- Spreads the load of two castors into the thin floor of a welded cabinet, near its side walls.
- Datum: the cabinet's centreline and the line through the two castor stems.
- Floor: 1.5 mm sheet, flat for 25 mm either side of the stem line, with 11 mm holes 238 mm either side of the centreline. Side walls stand 567 mm apart inside.
- Swivel castors: M10 stems, 15 mm long, coming up through the floor; the wheel stands 22 mm off the stem.
- Cabinet: 104 kg on four castors. On uneven ground two of them may carry it all, 510 N each.
- 200 a year, for indoor use.

A 1.5 mm floor can neither hold an M10 thread nor carry a castor, so a solid bar does both. It is S235 flat, 40 × 10 mm, sawn, tapped, welded to the floor and powder-coated with the cabinet.

The 10 mm thickness gives the M10 stem a full diameter of thread. The bar is 567 mm long and reaches both side walls, where the cabinet's weight comes down. Each castor then stands only 45 mm from a wall.

With 510 N on a castor and its wheel turned inward, the bending moment is 510 × (45 + 22) ≈ 34 N m. At the tapped hole 30 mm of width remains, a section modulus of 30 × 10² / 6 = 500 mm³, so the stress is about 68 MPa. That is low for S235. The 40 mm width stays within the flat part of the floor.

The model, in build123d:

```python
"""Castor bar."""

from functools import cache
from build123d import *

SIDES = (-1, 1)
CAB_W = 570
SHEET = 1.5
INNER_X = CAB_W / 2 - SHEET
CASTOR_X = 238
CASTOR_BAR = (2 * INNER_X, 40, 10)
Z = Vector(0, 0, 1)
UP = (Align.CENTER, Align.CENTER, Align.MIN)
CUT = Mode.SUBTRACT


def bosses(places, along, d, length, mode=Mode.ADD):
    with Locations(*[Plane(p, z_dir=along).location for p in places]):
        Cylinder(d / 2, length, align=UP, mode=mode)


def holes(places, along, d, depth):
    bosses(places, along, d, depth, CUT)


@cache
def make_castor_bar():
    """Carries the floor on two castors"""
    with BuildPart() as bar:
        Box(*CASTOR_BAR, align=UP)
        holes([(s * CASTOR_X, 0, 0) for s in SIDES], Z, 10, CASTOR_BAR[2])
    return bar.part


result = make_castor_bar()
```
